Design the hub of a 400 mm mecanum wheel. It joins the gearbox shaft to the two side plates that hold the rollers. Positions are measured along the axle from the wheel's middle, outboard positive.

1. Shaft: 60 mm, from a shoulder at -65 to +23, with a parallel key 18 × 11 × 80 to DIN 6885 that stands 4 mm proud. An M20 screw in its end pulls on a washer 90 mm across.
2. Side plates: they bear at -71 and +71. Each has a register of 214 mm bore, 6 mm deep, that fits over the hub, a centre bore of 162 mm, and twelve holes for M8 screws on a 192 mm circle. The screws reach 13 mm into the hub.
3. Rollers pass 120 mm from the axle.
4. Load: 18.4 kN radial, torque 1,290 N m at its peak in both directions.
5. Quantity: 96 a year.

Everything the hub meets is round and on one axis, so I turn it from C45 bar in two chuckings, drill and tap it in a jig, and broach the keyway.

The outside is 213.75 mm across and 142 mm wide. It enters both registers with 0.25 mm of play and clears the rollers by 13 mm.

The web runs from -65, where it meets the shaft's shoulder, to +25. The shaft ends 2 mm inside it, so the washer clamps the hub and not the shaft's end. Outboard of the web, a recess of 150 mm, widening to 162, gives room for washer and screw.

At peak torque the key pushes with 1,290 / 0.03 = 43 kN. On 4 mm of height and 62 mm of straight length that is 173 MPa, which C45 bears.

Twelve M8 threads a side are 18 mm deep, for 13 mm of screw. The web also has six 20 mm through holes. The bore and recess edges are chamfered.

The part in CadQuery (millimetres):

```python
"""Hub."""

import math
import cadquery as cq

SIDES = (-1, 1)


def sin(degrees):
    return math.sin(math.radians(degrees))


def cos(degrees):
    return math.cos(math.radians(degrees))


def circle_of(count, diameter, start=0):
    return [(diameter / 2 * cos(start + k * 360 / count), diameter / 2 * sin(start + k * 360 / count)) for k in range(count)]


EDGE_BREAK = 0.5  # on cut edges that a hand meets
PLATE_BORE = 162
WEB_IN = 71
HUB_D = 214
PLATE_BOLTS = circle_of(12, 192)
SHAFT_D = 60
KEY_W = 18
KEYWAY_TOP = 34.4
HUB_BACK, HUB_FRONT, HUB_R = -65, 25, (HUB_D - 0.25) / 2  # faces of the hub's web; its pilot diameter has play
HUB_HOLES, HUB_HOLE_D, HUB_TAP = circle_of(6, 122, 30), 20, 18
HUB_STEP_R, HUB_STEP_Z = 75, 50
HUB_OUTSIDE = [(HUB_R - 1, -WEB_IN), (HUB_R, 1 - WEB_IN), (HUB_R, WEB_IN - 1), (HUB_R - 1, WEB_IN)]
HUB_INSIDE = [(PLATE_BORE / 2 + EDGE_BREAK, WEB_IN), (PLATE_BORE / 2, WEB_IN - EDGE_BREAK), (PLATE_BORE / 2, HUB_STEP_Z), (HUB_STEP_R + EDGE_BREAK, HUB_STEP_Z),
              (HUB_STEP_R, HUB_STEP_Z - EDGE_BREAK), (HUB_STEP_R, HUB_FRONT), (SHAFT_D / 2 + 1, HUB_FRONT), (SHAFT_D / 2, HUB_FRONT - 1),
              (SHAFT_D / 2, HUB_BACK + 1), (SHAFT_D / 2 + 1, HUB_BACK), (PLATE_BORE / 2, HUB_BACK), (PLATE_BORE / 2, EDGE_BREAK - WEB_IN), (PLATE_BORE / 2 + EDGE_BREAK, -WEB_IN)]


def turned(*profile):
    """Revolves corners (radius, z) about z."""
    return cq.Workplane("XZ").polyline(profile).close().revolve(360, (0, 0, 0), (0, 1, 0))


def drill(diameter, depth, pitch=0):
    """A blind hole with its drill's point; with a pitch it is tapped to that depth, and drilled three pitches deeper."""
    core, floor = (diameter - pitch) / 2, depth + 3 * pitch
    steps = [(diameter / 2, depth), (core, depth)] if pitch else []
    return turned((0, 0), (diameter / 2, 0), *steps, (core, floor), (0, floor + 0.6 * core)).val()


web = cq.Workplane("XY", origin=(0, 0, HUB_BACK))
keyway = web.center(KEYWAY_TOP / 2, 0).rect(KEYWAY_TOP, KEY_W).extrude(HUB_FRONT - HUB_BACK)
holes = web.pushPoints(HUB_HOLES).circle(HUB_HOLE_D / 2).extrude(HUB_FRONT - HUB_BACK)

result = turned(*HUB_OUTSIDE, *HUB_INSIDE).cut(keyway).cut(holes)

tapped = drill(8, HUB_TAP, 1.25)
for s in SIDES:
    face = cq.Workplane(cq.Plane(origin=(0, 0, s * WEB_IN), xDir=(1, 0, 0), normal=(0, 0, -s)))
    result = result.cut(face.pushPoints(PLATE_BOLTS).eachpoint(lambda loc: tapped.moved(loc), True))
```
